- Closes the gap between an air duct's steel wing and a plastic housing, so that warm exhaust cannot return to the fan. One at each of the duct's four corners, two of them mirrored.
- Datum: x from the instrument's centre plane, z from the bench (mm).
- Wing: flat and vertical, outer edge at x 121, from z 110 to 161.5. The seal sits on its outer face.
- Housing: side wall's inner face at x 124.3 at z 110, leaning in to 122.8 at the top; underside of the top at z 168.5; inside corner rounded. Vent slots 2.5 to 3.5 wide, at a pitch of 6 along the wall, run through the wall and the top's outer edge from z 122 up, also where the seal bears.
- Deck: edge at x 82.5, just above a heat sink whose top is at z 162.5.
- Screw head on the wing: 8 across, at x 90, z 157.5.
- The housing is lowered over the seal last.
- Air to 80 °C at worst; only fan pressure.
- 6,000 a year.

The gap is uneven, 2 to 3 mm at the side and 7 mm at the top, and the housing arrives blind from above. Soft closed-cell foam takes up both. I cut it 2.2 mm past the housing's side wall and top, so it is squeezed wherever the housing ends up within its tolerances. Its thickness of 6 mm spans the widest vent slot, 3.5 mm, and leaves 2.5 mm of foam bearing on the wall.

It is a flat piece 6 mm thick, cut in one stroke of a steel-rule die. Being flat, it can be turned over, so one shape serves all four corners. The adhesive therefore goes on after cutting, since two of the four take it on the other face.

The lower part covers the wing from x 97 outwards. That gives a 24 mm band for adhesive and stays 3 mm clear of the screw head. From the level of the heat sink's top upwards, a tongue runs inwards to x 83, next to the deck's edge, and closes the space over the wing. The top outer corner is cut off by 3 mm for the housing's rounded edge.

The model, in OpenSCAD:

```openscad
// Wing seal, drawn lying flat: x from the instrument's centre plane, y the height from the bench (the brief's z), z the foam's thickness.

$fn = 96;

WIDTH = 260;
RIM_Z = 27;
DECK_Z = 172;
WALL = 3.5;
DRAFT = 1.5;
CHASSIS_T = 2;
CHASSIS_Z = 28.5;
CHASSIS_TOP = CHASSIS_Z + CHASSIS_T;
LEG_H = 30;
DUCT_Z = CHASSIS_TOP + LEG_H;
DUCT_LEDGE = 51.5;
BAFFLE_T = 6;
BAFFLE_PRESS = 2.2;
DECK_W = 153;
DECK_T = 2;
LEDGE_W = 6;
FLANGE_T = 2.5;
GASKET_T = 2;
SQUEEZE = 0.65;
FLANGE_TOP = -DECK_T - GASKET_T + SQUEEZE;
BLOCK_Z = FLANGE_TOP - FLANGE_T;
GRAPHITE_T = 0.2;
MODULE_T = 3.3;
SINK_TOP = BLOCK_Z - MODULE_T - 2 * GRAPHITE_T;
SINK_SCREW_X = 90;

function lean(height, angle) = abs(height) * tan(angle);

// The inside of the housing's side wall, and as much more as the foam gives.
function wall_x(z) = WIDTH / 2 - WALL - lean(z - RIM_Z, DRAFT) + BAFFLE_PRESS;

module wing_seal_outline() {
    low = DUCT_Z + DUCT_LEDGE - 2;
    top = DECK_Z - WALL + BAFFLE_PRESS;
    tongue = DECK_Z + SINK_TOP;
    x = SINK_SCREW_X + 7;
    start = DECK_W / 2 + LEDGE_W + 0.5;
    polygon([
        [x, low],
        [wall_x(low), low],
        [wall_x(top - 3), top - 3],
        [wall_x(top) - 3, top],
        [start, top],
        [start, tongue],
        [x, tongue],
    ]);
}

linear_extrude(height = BAFFLE_T)
    wing_seal_outline();
```
